- Keeps a 1.7 kg battery pack down on a mobile robot's chassis plate, and stops it sliding lengthways.
- The pack is 126 mm long, 88 mm wide and 88 mm high. It stands on the plate; datum is the plate's top under the pack's centre.
- Two M4 threads in the plate, 75 mm to either side of the datum along the pack's length. Their button-head screws have 9 mm washers.
- A foam pad, 8 mm thick when free, lies on the pack and should be squeezed to about 5.4 mm.
- Both long side faces carry plugs and must stay free in their outer parts.
- Knocks of 3 g: 50 N upward or lengthways.
- The robot's lid leaves 97 mm above the plate.
- Depot staff swap packs. 4,000 a year.

The strap runs over the pack along its length, so it leaves the plugged side faces alone and its two legs stop the ends. Bent 2 mm aluminium 5052 strip, 40 mm wide, is light and comes from the laser with its holes.

The legs clear the pack by 0.5 mm at each end. The underside of the top lies 93.4 mm above the plate: 88 for the pack and 5.4 for the squeezed foam. The outside is then at 95.4 mm, under the lid.

Upward, 50 N spread over the 129 mm span bends the top with about 800 N mm. On 40 × 2 mm that is 30 MPa, far below yield.

Feet turned outward reach the threads, where a driver comes straight down. Their 5.5 mm holes give the M4 screws room for the bends' tolerance. Two screws release the pack.

The model, in CadQuery:

```python
"""Battery strap."""

import cadquery as cq

CLEAR_M5 = 5.5
SHEET_T, BLANK_R = 2, 3
BATTERY = (126, 88, 88)
STRAP_W = 40
STRAP_FOOT = 17
FOAM_FITTED = 5.4
SIDES = (-1, 1)
STRAP_LEG_X = BATTERY[0] / 2 + 0.5 + SHEET_T / 2
STRAP_SCREW_X = STRAP_LEG_X + STRAP_FOOT - 6.5
STRAP_TOP = BATTERY[2] + FOAM_FITTED

STRAP_END_X = STRAP_LEG_X + STRAP_FOOT
LEG_IN_X = STRAP_LEG_X - SHEET_T / 2
LEG_OUT_X = STRAP_LEG_X + SHEET_T / 2

# left half of the upper and lower faces, from the foot to the top
upper = [(-STRAP_END_X, SHEET_T), (-LEG_OUT_X, SHEET_T), (-LEG_OUT_X, STRAP_TOP + SHEET_T)]
lower = [(-STRAP_END_X, 0), (-LEG_IN_X, 0), (-LEG_IN_X, STRAP_TOP)]
upper += [(-x, z) for x, z in reversed(upper)]  # the right half mirrors the left
lower += [(-x, z) for x, z in reversed(lower)]

strap = (
    cq.Workplane("XZ")
    .polyline(upper + lower[::-1])
    .close()
    .extrude(STRAP_W / 2, both=True)
    .edges("|Z and (<X or >X)")
    .fillet(BLANK_R)
)

# square bends of one thickness' inside radius
for side in SIDES:
    for x, z, radius in (
        (LEG_OUT_X, SHEET_T, SHEET_T),
        (LEG_IN_X, 0, 2 * SHEET_T),
        (LEG_IN_X, STRAP_TOP, SHEET_T),
        (LEG_OUT_X, STRAP_TOP + SHEET_T, 2 * SHEET_T),
    ):
        bend = cq.selectors.NearestToPointSelector((side * x, 0, z))
        strap = strap.edges("|Y").edges(bend).fillet(radius)

screw_holes = (
    cq.Workplane("XY")
    .pushPoints([(side * STRAP_SCREW_X, 0) for side in SIDES])
    .circle(CLEAR_M5 / 2)
    .extrude(SHEET_T)
)

result = strap.cut(screw_holes)
```
